In a compact servo, this shaft links two gear stages that lie on opposite sides of a bearing bridge. Positions are z, rearwards from the actuator's mounting face.

- Driven wheel: 44 teeth, module 0.5, 20°, shift −0.4, z 20 to 26, on centres of 14 mm. It turns 12/44 as fast as this shaft.
- Front ball bearing: 4 mm bore, z 6 to 10.
- Rear ball bearing: 5 mm bore, z 26.4 to 30.4, in the bridge, which ends at z 36.2.
- Input wheel: a separate piece with a 4.5 mm bore, 4 mm long, fitted from the rear after the shaft has passed through the bridge; z 36.7 to 40.7.
- Torque: 1.4 N m at peak, with an allowance for the gears' losses; about 3.2 N m in a stop hit. The input wheel pushes sideways with 133 N.
- The shaft must be free to expand lengthwise.
- 300 a year, running in grease.

Twelve teeth of module 0.5 give the ratio. They need a shift of +0.4 to avoid undercut and to match the wheel. The tooth force is 1.4 / 0.003 = 470 N, so the shaft is turned from 16MnCr5, hobbed and carburised.

The pinion's root is 5.15 mm. Keeping the shaft at 5 mm on both sides lets the hob run out freely, and the ends of the teeth form the shoulder for the rear bearing.

The input wheel overhangs that bearing by 10.3 mm. Its 133 N then bend the 5 mm shaft to 1,370 / 12.3 = 112 MPa, which is low for this steel, so no third bearing is needed.

The wheel presses on a 4.512 mm seat, smaller than the bearing's bore so that the shaft passes through. Of its 4 mm, 2.5 are ground to centre the wheel; the rest, at the shoulder, is knurled against shocks and drawn plain. At the front, 0.15 mm of float allows for expansion.

The part in build123d (millimetres):

```python
"""Second pinion shaft."""

from math import acos, cos, degrees, pi, radians, sin, tan
from typing import NamedTuple
from build123d import *

class Gear(NamedTuple):
    module: float
    teeth: int
    shift: float
    backlash: float
    pressure_angle: float = 20

    @property
    def pitch_d(self):
        return self.module * self.teeth

    @property
    def tip_d(self):
        return self.module * (self.teeth + 2 + 2 * self.shift)

    @property
    def root_d(self):
        return self.module * (self.teeth - 2.5 + 2 * self.shift)

    @property
    def base_d(self):
        return self.pitch_d * cos(radians(self.pressure_angle))

    def half_tooth(self, radius):
        """Half the angle that an involute tooth spans at a radius, in degrees."""
        angle, roll = radians(self.pressure_angle), acos(min(self.base_d / 2 / radius, 1))
        thickness = self.module * (pi / 2 + 2 * self.shift * tan(angle)) - self.backlash
        return degrees(thickness / self.pitch_d + tan(angle) - angle - tan(roll) + roll)


class Bearing(NamedTuple):
    bore: float
    outside: float
    width: float
    tight: float = 0.01

    @property
    def seat(self):
        return self.outside - self.tight


class Hub(NamedTuple):
    """A wheel's press seat: bore, interference, where it starts, its length, and the knurled part of that, next to the shoulder."""
    bore: float
    tight: float
    z: float
    length: float
    knurl: float
    lead_in: float


def polar(radius, angle, x=0, y=0):
    return x + radius * cos(radians(angle)), y + radius * sin(radians(angle))


LEAD_IN, EDGE_BREAK = 0.3, 0.15
PINION_3 = Gear(0.5, 12, 0.4, 0.015)
B695 = Bearing(5, 13, 4)
B684 = Bearing(4, 9, 4)
SHAFT_FLOAT = 0.15
WALL_Z = 10
BRIDGE_Z = 26.4
WHEEL_4_END_Z = 19.6
HUB_2 = Hub(4.5, 0.012, 36.7, 4, 1.5, EDGE_BREAK)
SECOND_STEPS = WALL_Z - B684.width, [(B684.bore, WALL_Z + SHAFT_FLOAT), (5, WHEEL_4_END_Z), (PINION_3.tip_d, BRIDGE_Z),
                                     (B695.bore, HUB_2.z), (HUB_2.bore + HUB_2.tight, HUB_2.z + HUB_2.length)]


def level(z):
    return Plane.XY.offset(z)


def half_section(points):
    """(radius, z) points, to be revolved about Z."""
    with BuildSketch(Plane.XZ) as section:
        with BuildLine():
            Polyline(*points, close=True)
        make_face()
    return section.sketch


def corner_chamfer(rise, edge):
    """A slight step is all lead-in, a narrow shoulder stays square, and a wide one is chamfered."""
    return max(rise, 0) if rise < 0.2 else 0 if rise < 0.35 else edge


def shaft_outline(start, steps):
    """(radius, z) along a stepped shaft, with a chamfer on every outer corner that has room for one."""
    points, radii = [], [0, *(d / 2 for d, *_ in steps), 0]
    for before, radius, after, (_, end, *ramp) in zip(radii, radii[1:], radii[2:], steps):
        edge = min(LEAD_IN if radius > 2.6 else EDGE_BREAK, (end - start) / 3)
        front, rear = corner_chamfer(radius - before, edge), corner_chamfer(radius - after, edge)
        points += [(before, start), (radius, start + ramp[0])] if ramp else [(radius - front, start), (radius, start + front)]
        points += [(radius, end - rear), (radius - rear, end)]
        start = end
    return list(dict.fromkeys((round(r, 4), round(z, 4)) for r, z in points))


def shaft_section(start, steps):
    return half_section([(0, start), *shaft_outline(start, steps), (0, steps[-1][1])])


def gear_outline(gear, beyond=0):
    """Involute teeth, one of them on +X."""
    root, tip, pitch, half_tooth = gear.root_d / 2, gear.tip_d / 2 + beyond, 360 / gear.teeth, gear.half_tooth
    foot = max(gear.base_d / 2, root)
    radii = [foot + (tip - foot) * (k / 4) ** 1.5 for k in range(5)]
    with BuildLine(mode=Mode.PRIVATE) as tooth:
        for side in (-1, 1):
            Spline(*[polar(r, side * half_tooth(r)) for r in radii])
            if root < foot:
                Line(polar(root, side * half_tooth(root)), polar(foot, side * half_tooth(foot)))
        CenterArc((0, 0), tip, -half_tooth(tip), 2 * half_tooth(tip))
        CenterArc((0, 0), root, half_tooth(root), pitch - 2 * half_tooth(root))
    return Face(Wire([edge.rotate(Axis.Z, k * pitch) for k in range(gear.teeth) for edge in tooth.edges()]))


def cut_teeth(gear, start, end):
    with BuildSketch(level(start)) as gaps:
        Circle(gear.tip_d)
        add(gear_outline(gear, beyond=0.02), mode=Mode.SUBTRACT)
    extrude(gaps.sketch, end - start, dir=(0, 0, 1), mode=Mode.SUBTRACT)


steps = SECOND_STEPS
pinion = PINION_3
start = WHEEL_4_END_Z
end = BRIDGE_Z

# the wheel is a piece of its own, so that the hob can run out
with BuildPart() as shaft:
    revolve(shaft_section(*steps), Axis.Z)
    cut_teeth(pinion, start, end)

result = shaft.part
```
